This gear turns a robot's lifting arm and also carries one of the arm's two pivot bushes.

The datum is the outer face of the arm's cheek plate, on the pivot axis:
- The cheek is 4 mm thick, with a 40 mm bore and four 6.6 mm holes at 36 mm radius, at 30, 150, 210 and 330°.
- The driving pinion lies 63 mm from the axis and starts 2 mm out from the cheek. It has 12 teeth, module 1.5, 20°, profile shift +0.35 and a 20 mm face. The arm turns at a sixth of its speed, and the cheek's corners sweep past the pinion's end.
- The bush is 25.43 mm outside, to be pressed into a 25.4 mm H7 seat, and 16 mm long, with a 3 mm flange on the gear's outer end. That end must lie 21.2 mm out.
- The start-height limit is 55 mm above the axis.
- Torque: 45 N m in use, 200 N m at stall.
- One is needed a year.

A sixth of the speed means 72 teeth. Unshifted, their tips would stand at 55.5 mm, over the limit. A shift of -0.35 matches the pinion's, keeps the 63 mm centres and brings the tips to 54.98 mm.

At stall the teeth carry 200 / 0.054 = 3.7 kN. On an 18 mm face that is about 330 MPa at the root, too much for aluminium, so the gear is 42CrMo4. It is turned and hobbed, and its teeth are induction hardened. The bore is ground afterwards, so that hardening cannot spoil the bush's seat.

A 39.97 mm spigot centres it in the cheek, and four M6 bolts hold it. An 84 mm boss, 2 mm high, keeps the teeth and the pinion clear of the cheek. The hub ends 19.2 mm from the start of the teeth, where the bush's flange sits. Two 18 mm windows save weight.

CAD program (CadQuery, mm):

```python
"""Arm gear."""

import math
import cadquery as cq


def sin(degrees):
    return math.sin(math.radians(degrees))


def cos(degrees):
    return math.cos(math.radians(degrees))


def tan(degrees):
    return math.tan(math.radians(degrees))


def polar(r, degrees):
    return r * cos(degrees), r * sin(degrees)


TUBE = 25.4
PLATE = 6
M6_HOLE = 6.6
BREAK = 0.5  # lead-in on turned ends and bores
SPIGOT_PLAY = 0.03
HEAD_Y = 96
HEAD_PLATE_Y = HEAD_Y - TUBE / 2 - PLATE
BUSH_D = 25.4
BUSH_FLANGE = (32, 3)
MODULE = 1.5
GEAR_TEETH = 72
SHIFT = 0.35
BACKLASH = 0.1
PRESSURE_ANGLE = 20
GEAR_T = 18
GEAR_HUB_D = 36
GEAR_SPIGOT_D = 40
GEAR_BOLT_R = 36
GEAR_BOLT_ANGLES = (30, 150, 210, 330)
GEAR_WINDOW, GEAR_WINDOW_R = 18, 31
BOSS_D, BOSS_T = 84, 2  # the boss keeps the teeth and the pinion clear of the arm's cheek
END_FLOAT, SHIM = 0.1, (20, 28, 1)  # a side; the shims are picked at assembly to suit the welded tower and arm
ARM = 96
CHEEK_T = 4
GEAR_Y = ARM / 2 + CHEEK_T + BOSS_T  # from the arm's middle to where the teeth of the gear and its pinion begin
GEAR_HUB_L = HEAD_PLATE_Y - SHIM[2] - END_FLOAT - BUSH_FLANGE[1] - GEAR_Y


def tip_diameter(module, teeth, shift=0):
    return module * (teeth + 2 + 2 * shift)


def disc(d, start, end, broken):
    """A turned step from z = start to end, with the selected edges broken."""
    return cq.Workplane(origin=(0, 0, start)).circle(d / 2).extrude(end - start).edges(broken).chamfer(BREAK)


def gear_blank(tip, width):
    """z = 0 is the inner end of the teeth."""
    return (
        disc(tip, 0, width, "%CIRCLE")
        .union(disc(BOSS_D, -BOSS_T, 0, "<Z"))
        .union(disc(GEAR_SPIGOT_D - SPIGOT_PLAY, 0.5 - CHEEK_T - BOSS_T, -BOSS_T, "<Z"))
        .union(disc(GEAR_HUB_D, width, GEAR_HUB_L, ">Z"))
        .faces(">Z").workplane().hole(BUSH_D)
        .faces("<Z or >Z").edges(cq.selectors.RadiusNthSelector(0)).chamfer(BREAK)
    )


GEAR_BOLTS = [polar(GEAR_BOLT_R, a) for a in GEAR_BOLT_ANGLES]


def tooth_gaps(module, teeth, width, shift=0):
    """All that the hob takes from round an involute spur gear, with a tooth on +x."""
    pitch_r = module * teeth / 2
    base_r, root_r, outer_r = pitch_r * cos(PRESSURE_ANGLE), pitch_r - module * (1.25 - shift), pitch_r + module * (1.1 + shift)
    thickness = module * (math.pi / 2 + 2 * shift * tan(PRESSURE_ANGLE)) - BACKLASH

    def involute(r):
        angle = math.acos(min(base_r / r, 1))
        return math.tan(angle) - angle

    def flank(r):
        return math.degrees(thickness / 2 / pitch_r + involute(pitch_r) - involute(r))

    low_r = root_r + 0.3 * module
    radii = [low_r + (outer_r - low_r) * k / 5 for k in range(6)]
    side = [polar(r, flank(r)) for r in radii]
    floor = polar(root_r, 180 / teeth)
    back = [polar(r, 360 / teeth - flank(r)) for r in radii]
    gap = (
        cq.Workplane()
        .moveTo(*side[-1])
        .spline(side[-2::-1], includeCurrent=True)
        .threePointArc(floor, back[0])
        .spline(back[1:], includeCurrent=True)
        .close()
        .extrude(width)
        .val()
    )
    return cq.Workplane().polarArray(0, 0, 360, teeth).eachpoint(lambda loc: gap.moved(loc))


result = (
    gear_blank(tip_diameter(MODULE, GEAR_TEETH, -SHIFT), GEAR_T)
    .faces(">Z").workplane().pushPoints(GEAR_BOLTS).hole(M6_HOLE)
    .faces(">Z").workplane().pushPoints([(0, s * GEAR_WINDOW_R) for s in (-1, 1)]).hole(GEAR_WINDOW)
    .cut(tooth_gaps(MODULE, GEAR_TEETH, GEAR_T, -SHIFT))
)
```
